- Stops welding current passing from a steel work table into the bearing below it.
- Datum: the table's axis.
- Below is a steel seat, 700 outside and 400 inside diameter. Above is the table's flat underside, which covers nearly the whole part.
- Twelve M12 screws pass through on a 600 circle, at 15° and every 30° from there. Each has an insulating sleeve of 17.8 diameter and clamps with 25 kN.
- Four insulating dowels pass on the same circle, at 30°, 120°, 210° and 300°. Each has a collar of 27.5 diameter and 2.8 height that must lie within this part's thickness.
- The table must stay flat and not settle.
- Conductive grinding dust gathers at exposed edges; the surface path between table and seat should be at least 6 mm.
- 30 a year.

The sheet has to insulate yet hardly creep, so phenolic laminate is better than a soft plastic. Twelve screws press with 300 kN on about 254,000 mm², on average only 1.2 MPa. Even if each pressed on no more than a 60 mm circle round its hole, about 2,570 mm², that would be 10 MPa, which laminate bears easily.

It is 3 mm thick, which leaves the dowels' 2.8 collars 0.2 of play, so the table rests on the sheet and not on the collars. Stock sheet can be 0.2 or more too thin, so it is measured before routing: at least 2.9 all over keeps 0.1 of play.

Cut flush with the seat, the edge would give dust a path of only 3 mm. The sheet therefore stands out 5 mm at both edges, to 710 outside and 390 inside. Dust must now bridge 5 + 3 = 8 mm.

The screw holes are 18 and the dowel holes 28, each just clear of the sleeve or collar that fills it. No bare steel bridges the sheet.

A ring this thin is routed from flat sheet, held down on tape because clamps would get in the cutter's way. Thirty a year need no die.

The model, in CadQuery:

```python
"""Table insulator."""

import cadquery as cq

SEAT_D = 700
SEAT_BORE = 400
INSULATOR_T, INSULATOR_LIP = 3, 5  # it stands out beyond the seat
TABLE_BOLTS, TABLE_PCD = 12, 600  # M12, each tightened to 25 kN
DOWEL_COLLAR_HOLE = 28
COLLAR_HOLE = 18  # for the screws' sleeves

result = (
    cq.Workplane("XY")
    .circle(SEAT_D / 2 + INSULATOR_LIP)
    .circle(SEAT_BORE / 2 - INSULATOR_LIP)
    .extrude(INSULATOR_T)
    .faces(">Z")
    .workplane(origin=(0, 0, 0))
    .polarArray(TABLE_PCD / 2, 180 / TABLE_BOLTS, 360, TABLE_BOLTS)
    .hole(COLLAR_HOLE)
    .faces(">Z")
    .workplane(origin=(0, 0, 0))
    .polarArray(TABLE_PCD / 2, 360 / TABLE_BOLTS, 360, 4)
    .hole(DOWEL_COLLAR_HOLE)
)
```
